Needed, 200 a year: the band that holds the tail of a prosthetic hand's cuff down on the forearm. Millimetres from the wrist axis; X runs to the fingers, Z out of the back.

The band lies against the cuff's inner face, whose crown is at Z 30 with corners of R22. The band's outline there is 60.4 wide and 48.2 high at X −62, and swells to 65 by 49.4 at X −110. A front band ends at X −62. The cuff has two holes for 2.5 mm rivets at X −81, Y ±9.9. A foam pad will be glued inside, and a hook-and-loop closure sewn outside, meeting on the palm side. When the wearer grips hard, the cuff's tail lifts with 115 N. Sweat, rain and washing are normal.

The band has to bend round the arm but not stretch, or the cuff would lift with each grip. Coated polyamide fabric, 1 mm thick, does that and stands washing. Each rivet takes 58 N, which its 7 mm head spreads over 33 mm² of fabric, at under 2 MPa. The holes are 2.6 mm.

It runs from X −110 to −62.3, which leaves 0.3 mm to the front band. The forearm swells toward the elbow, so the band is a cone and not a plain strip, and both edges lie flat. On the palm side its ends stay 4 mm apart, so the closure can draw it in before they meet. The laser cuts blank and holes in one go and seals the edges; the band is then rolled warm over a form.

The model, in build123d:

```python
"""Rear band."""

import math
from build123d import *

FOREARM_HALF, FOREARM_LOW, FOREARM_HIGH, FOREARM_R, SWELL_HALF, SWELL_LOW = 30.2, -18.2, 30, 22, 2.3, 1.2
BAND_FRONT, BAND_SEAM, BAND_REAR, SEAM_GAP = -20, -62, -110, 0.3
BAND_T, PAD_T, WEBBING_T, BAND_GAP = 1, 1.5, 1, 4
SADDLE_RISE = 6  # at the front edge of the front band, where the padded bore is 154 round; it is 164 at the seam and 175 at the rear
STRAP_X, STRAP_W, HOOK_X, HOOK_W = -43.5, 20, -87, 20
STRAP_START, BUCKLE_ABOVE, BUCKLE_BELOW, HOOK_START = 44, 3, 28.5, 38  # angles round the forearm's corners
STRAP_LEAD, LOOP_R, FOLD_GAP, FLAP_SEAM = 1.2, 1, 0.05, 2
RIVET_D = 2.5
SLIDER_PITCH = 6.6
FRONT_RIVETS = [(-33, -SLIDER_PITCH), (-33, SLIDER_PITCH)]  # the front band's
REAR_RIVETS = [(-81, lanes * SLIDER_PITCH) for lanes in (-1.5, 1.5)]  # this band's, in line with the cuff's two holes
ON_BAND = FOREARM_R + WEBBING_T / 2
ON_STRAP = ON_BAND + WEBBING_T + FOLD_GAP
TOP = (Align.CENTER, Align.CENTER, Align.MAX)


def polar(r, angle, about=(0, 0)):
    return about[0] + r * math.cos(math.radians(angle)), about[1] + r * math.sin(math.radians(angle))


def oval(x):
    """The outside of the bands at x: half width and bottom."""
    share = max((x - BAND_SEAM) / (BAND_REAR - BAND_SEAM), 0)
    return FOREARM_HALF + SWELL_HALF * share, FOREARM_LOW - SWELL_LOW * share


def course(path, offset=0.0, parts=2):
    """Walks a strip's middle line round the forearm. A step is a straight, or a bend (degrees to the left, middle radius).
    Gives the points of each step, offset to the left."""
    at, heading, steps = path
    for step in steps:
        if isinstance(step, tuple):
            angle, r = step[0], math.copysign(step[1], step[0])
            centre = polar(r, heading + 90, at)
            yield [polar(r - offset, heading - 90 + angle * k / parts, centre) for k in range(parts + 1)]
            at, heading = polar(r, heading - 90 + angle, centre), heading + angle
        else:
            end = polar(step, heading, at)
            yield [polar(offset, heading + 90, p) for p in (at, end)]
            at = end


def flats(x):
    """The straight parts of the forearm's section at x: across the back, and down each side."""
    half, low = oval(x)
    return 2 * (half - FOREARM_R), FOREARM_HIGH - low - 2 * FOREARM_R


def wrap_path(x, depth, drop=0.0):
    """Round the forearm at a depth under the bands' outside, lower by drop on the back, and open on the palm side."""
    (under, side), r = flats(x), FOREARM_R - depth
    end, side, low, high = (under - BAND_GAP) / 2, side - drop / 2, (90, r), (90, r - drop / 2)
    return (BAND_GAP / 2, oval(x)[1] + depth), 0, [end, low, side, high, under + drop, high, side, low, end]


def saddle_drop(x):
    return SADDLE_RISE * (x - BAND_SEAM) / (BAND_FRONT - BAND_SEAM)


def from_shoulder(x, angle, hand=1):
    """The start of webbing that lies on the band, an angle past the back: on the thumb's side, or with hand = -1 on the other."""
    heading = 90 + hand * (90 + angle)
    return polar(-STRAP_LEAD, heading, polar(ON_BAND, 90 + hand * angle, (-hand * flats(x)[0] / 2, FOREARM_HIGH - FOREARM_R))), heading


def fold(hand):
    """Webbing that leaves the band, goes round a bar of the buckle and comes down on itself: its steps, and the angle that it has come back by then."""
    r = LOOP_R + WEBBING_T / 2
    reach = math.hypot(ON_BAND + r, STRAP_LEAD)
    back = math.degrees(math.acos((ON_STRAP - r) / reach) - math.asin(STRAP_LEAD / reach))
    return [STRAP_LEAD, (-hand * (180 + back), r), math.sqrt(reach**2 - (ON_STRAP - r) ** 2)], back


def chape_path(x):
    """Holds the buckle; its end is folded back and bar-tacked through both layers and the band."""
    (loop, back), angle = fold(1), 90 - BUCKLE_ABOVE - STRAP_START
    return *from_shoulder(x, STRAP_START), [STRAP_LEAD, (angle, ON_BAND), *loop, (back - angle, ON_STRAP), STRAP_LEAD]


def strap_path(x):
    """From the little finger's side under the forearm, through the buckle, and 69 mm back on itself, where it grips by hook and loop."""
    (under, side), (loop, back), angle = flats(x), fold(-1), 90 - BUCKLE_BELOW
    return *from_shoulder(x, STRAP_START, -1), [STRAP_LEAD, (STRAP_START - 90, ON_BAND), side, (-90, ON_BAND), under, (-angle, ON_BAND),
                                                *loop, (angle - back, ON_STRAP), under, (90, ON_STRAP), STRAP_LEAD]


def hook_path(x):
    """Runs on under the flap as far as the band's gap."""
    under, side = flats(x)
    return *from_shoulder(x, HOOK_START), [STRAP_LEAD, (90 - HOOK_START, ON_BAND), side, (90, ON_BAND), (under - BAND_GAP) / 2]


def flap_path(x):
    """Loop tape, sewn on the little finger's side and pressed onto the hooks on the thumb's."""
    (back, side), bend = flats(x), (90, ON_BAND + WEBBING_T)
    return (-oval(x)[0] - 1.5 * WEBBING_T, FOREARM_HIGH - FOREARM_R + FLAP_SEAM), 270, [side + FLAP_SEAM, bend, back - WEBBING_T, bend, side]


FRONT_X, REAR_X = (BAND_SEAM, BAND_FRONT), (BAND_REAR, BAND_SEAM - SEAM_GAP)
STRAP_XS, HOOK_XS = ((x - w / 2, x + w / 2) for x, w in ((STRAP_X, STRAP_W), (HOOK_X, HOOK_W)))
STRIPS = {  # thickness, from and to along the arm, path, rivets, their holes
    "front_band": (BAND_T, FRONT_X, lambda x: wrap_path(x, BAND_T / 2), FRONT_RIVETS, RIVET_D + 0.1),
    "rear_band": (BAND_T, REAR_X, lambda x: wrap_path(x, BAND_T / 2), REAR_RIVETS, RIVET_D + 0.1),
    "front_pad": (PAD_T, FRONT_X, lambda x: wrap_path(x, BAND_T + PAD_T / 2, saddle_drop(x)), [], 0),
    "rear_pad": (PAD_T, REAR_X, lambda x: wrap_path(x, BAND_T + PAD_T / 2), [], 0),
    "buckle_chape": (WEBBING_T, STRAP_XS, chape_path, [], 0),
    "buckle_strap": (WEBBING_T, STRAP_XS, strap_path, [], 0),
    "hook_patch": (WEBBING_T, HOOK_XS, hook_path, [], 0),
    "closing_flap": (WEBBING_T, REAR_X, flap_path, [], 0)}


def strip_section(path, left, right):
    """The face between two offsets from a path."""
    left, right = list(course(path, left)), list(course(path, right))
    with BuildSketch() as sketch:
        with BuildLine():
            for points in left + right + [[left[0][0], right[0][0]], [left[-1][-1], right[-1][-1]]]:
                ThreePointArc(*points) if len(points) == 3 else Line(*points)
        make_face()
    return sketch.sketch


name = "rear_band"

t, (x0, x1), path, holes, hole_d = STRIPS[name]
swells = path(x0) != path(x1)
with BuildPart() as part:
    for x in (x0, x1) if swells else (x0,):
        with BuildSketch(Plane.YZ.offset(x)):
            add(strip_section(path(x), t / 2, -t / 2))
    if swells:
        loft(ruled=True)
    else:
        extrude(amount=x1 - x0, dir=(1, 0, 0))
    for at in holes:
        with Locations((*at, FOREARM_HIGH + 1)):
            Cylinder(hole_d / 2, 10, align=TOP, mode=Mode.SUBTRACT)

result = part.part
```
